This part carries the lower end of an arc lamp and lets it be aligned.

- Datum: lamp axis. An M8 stud from the lamp's clamp passes down through the part; the clamp's 16 mm flange sits on top and a 13 mm nut below.
- Three M4 screws hang from an earthed plate above, at (-34, -25), (-34, 25) and (34, 25). Each has a 7 mm hexagon nut, which must not turn, under the part, and a 7 mm spring on top pressing down with about 23 N.
- Turning the screws raises and tilts the part.
- Pushing in a lamp loads the centre with 10 N.
- Ignition pulses reach 30 kV: at least 45 mm along any surface from clamp to screws.
- Allow 200 °C at the clamp. Cooling air must pass upward.
- 1,000 a year.

Heat and 30 kV together point to a ceramic. I choose steatite, dry pressed and fired, as an open spider of three arms that lets the air through.

From flange to spring, an arm offers 42.2 - 8 - 3.5 = 31 mm of surface, which is too little. Two ribs across each arm stand 4 mm proud on every side. They add 16 mm, for about 47 mm in all.

The arms are 14 mm wide and 8 mm thick. The centre lies on the line between two opposite screws, so these share the 10 N push. Each arm then sees 5 N x 31 mm at the hub, or about 1 MPa, which is low for steatite. The spring forces close through their own screws and don't bend the arms.

Hexagon pockets, 3 mm deep, keep the nuts from turning. The holes are plain: 4.6 mm lets the screws tilt, and 8.4 mm passes the stud.

CAD program (FreeCAD, mm):

```python
"""Insulator. Three ribbed arms, each with a pocket for an adjuster's nut."""

import math

import FreeCAD as App
import Part
from FreeCAD import Vector

INSULATOR_T = 8
NUT_POCKET = 3
ADJUSTERS = [(-34, -25), (-34, 25), (34, 25)]  # the M4 screws, from the lamp axis


def slab(w, l, z0, z1, x, r):
    """Rectangle w x l at z0, drawn to z1, centred on (x, 0), with its corners rounded to r."""
    box = Part.makeBox(w, l, z1 - z0, Vector(x - w / 2, -l / 2, z0))
    return box.makeFillet(r, [e for e in box.Edges if e.BoundBox.ZLength > (z1 - z0) / 2])


def hexagon(across, z0, z1):
    radius = across / 2 / math.cos(math.radians(30))
    angles = [math.radians(60 * i) for i in range(6)]
    points = [Vector(radius * math.cos(a), radius * math.sin(a), z0) for a in angles]
    return Part.Face(Part.makePolygon(points + points[:1])).extrude(Vector(0, 0, z1 - z0))


t = INSULATOR_T
solids = []
holes = [Part.makeCylinder(8.4 / 2, t)]
for x, y in ADJUSTERS:
    # x runs from the adjuster to the centre
    arm = App.Placement(Vector(x, y, 0), App.Rotation(Vector(0, 0, 1), math.degrees(math.atan2(-y, -x)))).toMatrix()
    reach = math.hypot(x, y)
    solids.append(slab(reach + 7, 14, 0, t, reach / 2 - 3.5, 4).transformed(arm))
    for rib in (9, 16):
        solids.append(slab(3, 22, -4, t + 4, rib, 1).transformed(arm))
    holes.append(hexagon(7.3, 0, NUT_POCKET).transformed(arm))
    holes.append(Part.makeCylinder(4.6 / 2, t, Vector(x, y, 0)))

body = Part.makeCylinder(22 / 2, t).multiFuse(solids).removeSplitter()
result = body.cut(holes).removeSplitter()
Part.show(result)
```
